Each rear wheel post of a folding rover is a tube that a lead screw pulls into a beam. Its inner end needs a piece that ties screw nut, tube and guide ring together. Datum: the tube's end face, on its centreline.

- Tube: 50 x 70 mm outside, 42 x 62 mm inside.
- Guide ring: round the tube's last 26 mm, 53.85 x 73.85 mm outside. It must not slip off the end.
- Two 6 mm dowels enter from the sides, 9 mm from the end, through ring and tube.
- Beam bore round it all: 54 x 74 mm.
- Nut: body 22 mm, flange 40 mm with two M4 screws 15.5 mm either side; its axis lies 10 mm above centre. The flange sits inside the tube, 20 mm from the end.
- Force: 750 N, both ways.
- Air must pass through as the tube moves.
- Two posts on the one vehicle.

The nut pulls on this piece with up to 750 N, and two dowels pass that on to the tube. A solid plug milled from 6061-T6 does it without adding parts. It is 41.85 x 61.85 mm, finished to the tube's bore, and 20 mm long, so the nut's flange lies flat on its inner face.

At the tube's end it carries a 2 mm flange of 52 x 72 mm. That sets how far the plug goes in and overlaps the guide ring's edge, yet stays 1 mm clear of the beam all round. The edges at both ends have 0.8 mm chamfers to lead the assembly into tube and beam.

The nut's body passes through a 22.2 mm hole and its screws have M4 threads 9 mm deep. The dowel holes are blind and undersize, so the dowels press in here and slip through the tube. Below the nut, a 20 mm hole lets air through.

The model, in build123d:

```python
"""Tail plug."""

from collections import namedtuple
from build123d import *

LEFT, RIGHT = -1, 1
SIDES = {LEFT: "left", RIGHT: "right"}
XN = (-1, 0, 0)
PITCH = {3: 0.5, 4: 0.7, 5: 0.8, 6: 1.0, 8: 1.25, 10: 1.5, 12: 1.75}  # ISO metric
LEAD_IN = 0.4
TIGHT = 0.02
INNER_W = 50
INNER_H = 70
TUBE_R = 3
INNER_WALL = 4  # the sliding tubes carry the wheels' twist, so no slot goes through their walls
PLUG_PLAY = 0.15  # the tubes are cold drawn and never welded; plugs and guides are finished to the gauged tube
PLUG_W, PLUG_H = INNER_W - 2 * INNER_WALL - PLUG_PLAY, INNER_H - 2 * INNER_WALL - PLUG_PLAY
RING_HOLE = 9
TAIL_L, TAIL_LEAD_IN, TAIL_VENT, TAIL_FLANGE = 20, 0.8, (20, -16), (52, 72, 2)  # vent: diameter, height; the flange stops plug and ring
REAR_SCREW_Z = 10
NUT_D = 22
NUT_SCREW = 15.5
DOWEL_D = 6
DOWEL_HOLE = DOWEL_D - TIGHT
Bore = namedtuple("Bore", "at along d depth kind blind sink pitch", defaults=[0])


def plain(at, along, d, depth, sink=0, blind=False):
    return Bore(at, along, d, depth, "drill", blind, sink)


def reamed(at, along, d, depth, blind=False):
    return Bore(at, along, d, depth, "ream", blind, d + 2 * LEAD_IN)


def tapped(at, along, d, depth, blind=True, pitch=None):
    return Bore(at, along, d, depth, "tap", blind, 0, pitch or PITCH[d])


LOW = (Align.CENTER, Align.CENTER, Align.MIN)


def drill(holes):
    """Cuts holes; a blind thread is drilled three pitches deeper, and like a blind dowel hole it ends in the drill's point."""
    for h in holes:
        with Locations(Plane(h.at, z_dir=h.along)):
            Cylinder(h.d / 2, h.depth, align=LOW, mode=Mode.SUBTRACT)
            if h.kind == "tap" and h.blind:
                Cylinder((h.d - h.pitch) / 2, h.depth + 3 * h.pitch, align=LOW, mode=Mode.SUBTRACT)
            if h.kind != "drill" and h.blind:
                with Locations((0, 0, h.depth + 3 * h.pitch)):
                    Cone((h.d - h.pitch) / 2, 0, 0.3 * (h.d - h.pitch), align=LOW, mode=Mode.SUBTRACT)
            if h.sink:
                Cone(h.sink / 2, h.d / 2, (h.sink - h.d) / 2, align=LOW, mode=Mode.SUBTRACT)


def on_x(x):
    """Sketch in y and z; extrudes toward +x."""
    return Plane.YZ.offset(x)


def end_edges(part):
    ends = part.faces().sort_by(Axis.X)
    return ends[0].edges() + ends[-1].edges()


PLUG_DOWELS = [reamed((RING_HOLE, s * PLUG_W / 2, 0), (0, -s, 0), DOWEL_HOLE, 7.2, True) for s in SIDES]
NUT_HOLES = [tapped((TAIL_L, s * NUT_SCREW, REAR_SCREW_Z), XN, 4, 9) for s in SIDES]


def through_plug(z, d):
    return plain((TAIL_L, 0, z), XN, d, TAIL_L + TAIL_FLANGE[2])


TAIL_HOLES = [*NUT_HOLES, *PLUG_DOWELS, through_plug(REAR_SCREW_Z, NUT_D + 0.2), through_plug(TAIL_VENT[1], TAIL_VENT[0])]
holes = TAIL_HOLES

with BuildPart() as part:
    with BuildSketch(on_x(0)):
        RectangleRounded(PLUG_W, PLUG_H, 1)
    extrude(amount=TAIL_L)
    with BuildSketch(on_x(0)):
        RectangleRounded(*TAIL_FLANGE[:2], TUBE_R)
    extrude(amount=-TAIL_FLANGE[2])
    chamfer(end_edges(part), TAIL_LEAD_IN)
    drill(holes)

result = part.part
```
